A gearbox's hollow output shaft and ring gear go in through a 128 mm bore, and this part closes that bore, keeps the oil in and carries one shaft bearing. Measured along the shaft from the mid-plane, the housing offers the bore up to 57 mm, then a 161 mm recess up to 63 mm, with eight M6 threads on 143 mm, 12° either side of each quarter; an 80 x 16 mm bearing sits at 48 to 64 mm, followed by a 0.5 mm shim, a DIN 472 circlip and an 80 x 8 mm seal that ends at 76 mm. The ring gear's 76 mm hub turns as far out as 45 mm, the bearing may press sideways with about 10 kN, machines may also be bolted to the outside, and 4,000 are needed a year at low weight.

The bearing must stay in line with its partner in the housing, so a 127.94 mm spigot centres the cover in the 128 mm bore. A gravity casting in A356 keeps it light; the spigot and bearing seat are then turned together.

A 2 mm O-ring in a 124.9 mm groove has 1.55 mm of radial room, a squeeze of 22%. The lobed plate is 16 mm thick and stands 10 mm out of the recess. The M6 heads are sunk into it, leaving 8 mm under each head.

The bearing bore is 80 mm right through, so the cover slides over the bearing, and shim, circlip and seal enter from outside. A cored channel between the bearing hub and the spigot keeps the walls even, with 5 to 7 mm round the seat. Four holes for M8 on 130 mm and a 105 mm disc let a machine bolt on.

The model, in build123d:

```python
"""Output cover."""

from math import cos, radians, sin, tan
from build123d import *

DRAFT = 1.2
STOCK = 1.5
BLEND = 3
SHIM_T = 0.5
M6_CLEAR = 6.6
CBORE_D = 10.5
SCREW_SEAT = 8
LEAD_ANGLE, BORE_LEAD, SHAFT_LEAD = 30, 1.2, 3.2  # lead-ins for seals and bearings, DIN 3760
OUT_BEARING = (50, 80, 16)
OUT_CLIP = (69.5, 83.5, 2.5)
BORE_CLIP_PLAY = 0.15
FACE_Y = 73
FACE_D = 130
LOBE_D = 159
LOBE_R = 5.5
DISC_Y, DISC_D, FACE_PCD, FACE_TAP = 76, 105, 130, 16
SEAT_Y = 64
BEARING_Y = SEAT_Y - OUT_BEARING[2]
OUT_CLIP_Y = SEAT_Y + SHIM_T
OUT_SEAT = (OUT_BEARING[1], BEARING_Y - 2, DISC_Y)
OUT_GROOVE = (OUT_CLIP[1], OUT_CLIP_Y - BORE_CLIP_PLAY, OUT_CLIP_Y + OUT_CLIP[2])
COVER_BORE = 128
EAR_W = (48, 48)
COVER_CHANNEL = (45, 57, 67)
COVER_SPIGOT, EAR_Y = COVER_BORE - 0.06, FACE_Y - FACE_TAP
COVER_NECK_D = 120
COVER_LAND_Y = (42, 51)
O_GROOVE = (124.9, 45, 47.7)
EAR_PCD = 143
EAR_ANGLE = 12
EAR_HOLES = [(EAR_PCD / 2 * cos(radians(a + s)), EAR_PCD / 2 * sin(radians(a + s)))
             for a in range(0, 360, 90) for s in (-EAR_ANGLE, EAR_ANGLE)]


def contour(steps, edge=0.5, bore=False, leads=()):
    """(r, z) along steps of (diameter, from, to), with a chamfer on each edge that stands out, and lead-ins at the ends 0 or -1."""
    way, points = -1 if bore else 1, []
    for i, (d, z0, z1) in enumerate(steps):
        a, b = (min(edge, max(way * (d - steps[k][0]) / 2, 0)) if 0 <= k < len(steps) else edge for k in (i - 1, i + 1))
        points += [(d / 2 - way * a, z0), (d / 2, z0 + a), (d / 2, z1 - b), (d / 2 - way * b, z1)]
    for end in leads:
        inward, lead = -1 if end else 1, BORE_LEAD if bore else SHAFT_LEAD
        r, z = steps[end][0] / 2, points[end][1]
        points[end], points[end + inward] = (r - way * lead * tan(radians(LEAD_ANGLE)), z), (r, z + inward * lead)
    return list(dict.fromkeys(points))


def turned(points):
    """The solid between a contour and the Z axis."""
    with BuildPart() as body:
        with BuildSketch(Plane.XZ):
            Polygon((0, points[0][1]), *points, (0, points[-1][1]), align=None)
        revolve(axis=Axis.Z)
    return body.part


def ring(bore, outside, width, z=0, edge=0):
    with BuildPart() as body:
        with BuildSketch(Plane.XY.offset(z)):
            Circle(outside / 2)
            Circle(bore / 2, mode=Mode.SUBTRACT)
        extrude(amount=width)
        if edge:
            chamfer(body.edges().filter_by(GeomType.CIRCLE), edge)
    return body.part


def output_seat():
    with BuildPart() as seat:
        add(turned(contour([OUT_SEAT], 0, bore=True, leads=[-1])))
        add(turned(contour([OUT_GROOVE], 0)))
    return seat.part


def lobed_face(d, widths):
    with BuildSketch() as shape:
        Rectangle(2 * LOBE_D, widths[0])
        Rectangle(widths[1], 2 * LOBE_D)
        Circle(LOBE_D / 2, mode=Mode.INTERSECT)
        Circle(d / 2)
        fillet([v for v in shape.vertices() if abs(v.Y) > 1], LOBE_R)
    return shape.sketch


def output_cover_casting():
    land, hub, seat = COVER_LAND_Y[0] - STOCK, OUT_SEAT[1], OUT_SEAT[0] / 2 - STOCK
    inner, outer, floor = COVER_CHANNEL
    with BuildPart() as cover:
        with BuildSketch(Plane.XY.offset(EAR_Y - STOCK)):
            add(lobed_face(COVER_BORE + 4, EAR_W))
        extrude(amount=FACE_Y - EAR_Y + 2 * STOCK, taper=DRAFT)
        add(turned([(COVER_BORE / 2 + 1.1, land), (COVER_BORE / 2 + STOCK, EAR_Y - STOCK), (DISC_D / 2 + 2, EAR_Y - STOCK), (DISC_D / 2 + STOCK, DISC_Y + STOCK)]))
        add(turned([(inner + 3, land), (inner + 3, hub), (seat, hub), (seat - 0.7, DISC_Y + STOCK)]), mode=Mode.SUBTRACT)
        with BuildSketch(Plane.XZ) as channel:  # cored between hub and spigot
            Polygon((inner, land), (outer, land), (outer - 2, floor), (inner + 2, floor), align=None)
            fillet(channel.vertices().group_by(Axis.Y)[-1], BLEND)
        revolve(axis=Axis.Z, mode=Mode.SUBTRACT)
    return cover.part


# The casting, turned and drilled to size
with BuildPart() as cover:
    add(output_cover_casting())
    add(turned([*contour([(COVER_SPIGOT, *COVER_LAND_Y)])[:-2], (COVER_SPIGOT / 2, COVER_LAND_Y[1]),
                *contour([(COVER_NECK_D, COVER_LAND_Y[1], EAR_Y), (2 * LOBE_D, EAR_Y, FACE_Y), (DISC_D, FACE_Y, DISC_Y)], 0)]), mode=Mode.INTERSECT)
    add(ring(O_GROOVE[0], FACE_D, O_GROOVE[2] - O_GROOVE[1], O_GROOVE[1]), mode=Mode.SUBTRACT)
    add(output_seat(), mode=Mode.SUBTRACT)
    with Locations((0, 0, FACE_Y)):
        with PolarLocations(FACE_PCD / 2, 4):
            Hole(8 / 2, FACE_TAP)
        with Locations(*EAR_HOLES):
            CounterBoreHole(M6_CLEAR / 2, CBORE_D / 2, FACE_TAP - SCREW_SEAT)

result = cover.part
```
